The stationary body of an optical shaft encoder, 1,500 a year, carries two bonded bearings, a circuit board and a cover. Depths count from its front face, angles clockwise as seen there, where a flat spring holds it by M2.5 screws on radius 18 mm at 0° and 180° and must touch nothing else: the bearings, 21 mm outside, fill 2.1 to 7.1 and 11.1 to 16.1, pushed apart with 12 N, and a 33 mm glass disc turns at 19.6 to 20.6. The 48 mm board lies at 24.1, with M2.5 screws on radius 21 at 90° and 270° and 2 mm pins at 40° and 210°; three more M2.5 at 60°, 180° and 300° hold the cover, which slips over the body. The read head hangs from the board to 16.6 at 240°, 11 mm wide, from radius 11.5 to 23, and slides in from the side.

Disc and read head must stay true to the bearings, so every bore is turned in one chucking from 6061 bar. The ends are then milled and tapped. The two pin holes, which place the board and with it the read head, are reamed with the bearing bore as datum.

The outside is 48 mm, like the board. One 21.02 mm bore takes both bearings, with 0.02 mm for bonding compound. A lip of 19 mm bore in front stops the first outer ring. Behind, a 35 mm room gives the disc 1 mm all round and leaves a 6.5 mm rim, wide enough for the M2.5 threads and the pins.

At 240° a 13 mm notch cuts through the rim down to the room's floor. The read head slides in there with 1 mm to spare on each side and below. The notch also gives access to the rear bearing's outer ring for bonding.

The front face is milled back by 1 mm except for two pads 6 mm wide, so the spring touches only at its screws.

CAD program (OpenSCAD, mm):

```openscad
// Encoder body. Its front face lies at z = 100.9, and z grows with depth; x points to 0 degrees, y to 90.

$fn = 96;
eps = 0.01;

LEAD = 0.5;  // lead-in chamfer
BOND_PLAY = 0.02;  // seats for retaining compound
SCREW_D = 2.5;
PITCH = 0.45;
TAP_MOUTH = 0.2;
DRILL_POINT = 140;
SHIELD_RING_END = 100.6;
FLEXURE_T = 0.3;
FLEXURE_SCREW_R = 18;
LINK_FROM = 3;
ENCODER_BEARING = [12, 21, 5];  // 6801
ENCODER_D = 48;
ENCODER_ROOM_D = 35;
ENCODER_LIP_D = 19;
ENCODER_PAD_H = 1;
ENCODER_PAD_W = 2 * LINK_FROM;
ENCODER_FROM = SHIELD_RING_END + FLEXURE_T;
ENCODER_BEARINGS_AT = 103;
ENCODER_FLOOR = 116.5;
BOARD_AT = 125;
HEAD_ANGLE = 240;
NOTCH_W = 13;
BOARD_SCREW_R = 21;
BOARD_SCREW_ANGLE = 90;
COVER_SCREW_ANGLE = 60;
BOARD_PIN_ANGLES = [40, 210];
BOARD_PIN_D = 2;
BOARD_PIN_DEPTH = 6;
BOARD_THREAD = 7;
FLEXURE_THREAD = 7;

FLEXURE_SCREW_ANGLES = [0, 180];
BOARD_SCREW_ANGLES = [for (k = [0:1]) BOARD_SCREW_ANGLE + 180 * k];
COVER_SCREW_ANGLES = [for (k = [0:2]) COVER_SCREW_ANGLE + 120 * k];
ENCODER_SEAT_R = (ENCODER_BEARING[1] + BOND_PLAY) / 2;
PAD_FROM = FLEXURE_SCREW_R - ENCODER_PAD_W / 2;

function drill_tip(d) = d / 2 / tan(DRILL_POINT / 2);

// A blind hole from z = 0 downward, with its chamfered mouth and the tap drill's end.
module tapped_hole(d, thread) {
    core = d - PITCH;
    deep = thread + 2 * PITCH;
    rotate_extrude()
        polygon([
            [0, eps], [d / 2 + TAP_MOUTH, eps], [d / 2 + TAP_MOUTH, 0],
            [d / 2, -TAP_MOUTH], [d / 2, -thread],
            [core / 2, -thread], [core / 2, -deep], [0, -deep - drill_tip(core)]
        ]);
}

// A reamed hole from z = 0 downward, with its chamfered mouth and the drill's end.
module dowel_hole(d, depth) {
    r = d / 2;
    deep = depth + 1;
    rotate_extrude()
        polygon([
            [0, eps], [r + TAP_MOUTH, eps], [r + TAP_MOUTH, 0],
            [r, -TAP_MOUTH], [r, -deep], [0, -deep - drill_tip(d)]
        ]);
}

module encoder_shell() {
    rotate_extrude($fn = 192)
        polygon([
            // outside
            [ENCODER_D / 2 - LEAD, BOARD_AT],
            [ENCODER_D / 2, BOARD_AT - LEAD],
            [ENCODER_D / 2, ENCODER_FROM],
            // inside
            [ENCODER_LIP_D / 2, ENCODER_FROM],
            [ENCODER_LIP_D / 2, ENCODER_BEARINGS_AT],
            [ENCODER_SEAT_R, ENCODER_BEARINGS_AT],
            [ENCODER_SEAT_R, ENCODER_FLOOR - LEAD],
            [ENCODER_SEAT_R + LEAD, ENCODER_FLOOR],
            [ENCODER_ROOM_D / 2, ENCODER_FLOOR],
            [ENCODER_ROOM_D / 2, BOARD_AT - 0.3],
            [ENCODER_ROOM_D / 2 + 0.3, BOARD_AT]
        ]);
}

difference() {
    encoder_shell();

    // the flexure touches two pads only
    translate([0, 0, ENCODER_FROM - eps])
        linear_extrude(ENCODER_PAD_H + eps) {
            square([2 * PAD_FROM, ENCODER_D + 2], center = true);
            for (side = [-1, 1])
                translate([0, side * (ENCODER_PAD_W + ENCODER_D) / 2])
                    square([ENCODER_D + 2, ENCODER_D], center = true);
        }

    // notch for the read head
    rotate(HEAD_ANGLE)
        translate([ENCODER_BEARING[1] / 2, -NOTCH_W / 2, ENCODER_FLOOR])
            cube([ENCODER_D - ENCODER_BEARING[1], NOTCH_W, BOARD_AT - ENCODER_FLOOR + eps]);

    for (angle = FLEXURE_SCREW_ANGLES)
        rotate(angle)
            translate([FLEXURE_SCREW_R, 0, ENCODER_FROM])
                rotate([180, 0, 0])
                    tapped_hole(SCREW_D, FLEXURE_THREAD);

    for (angle = concat(BOARD_SCREW_ANGLES, COVER_SCREW_ANGLES))
        rotate(angle)
            translate([BOARD_SCREW_R, 0, BOARD_AT])
                tapped_hole(SCREW_D, BOARD_THREAD);

    for (angle = BOARD_PIN_ANGLES)
        rotate(angle)
            translate([BOARD_SCREW_R, 0, BOARD_AT])
                dowel_hole(BOARD_PIN_D, BOARD_PIN_DEPTH);
}
```
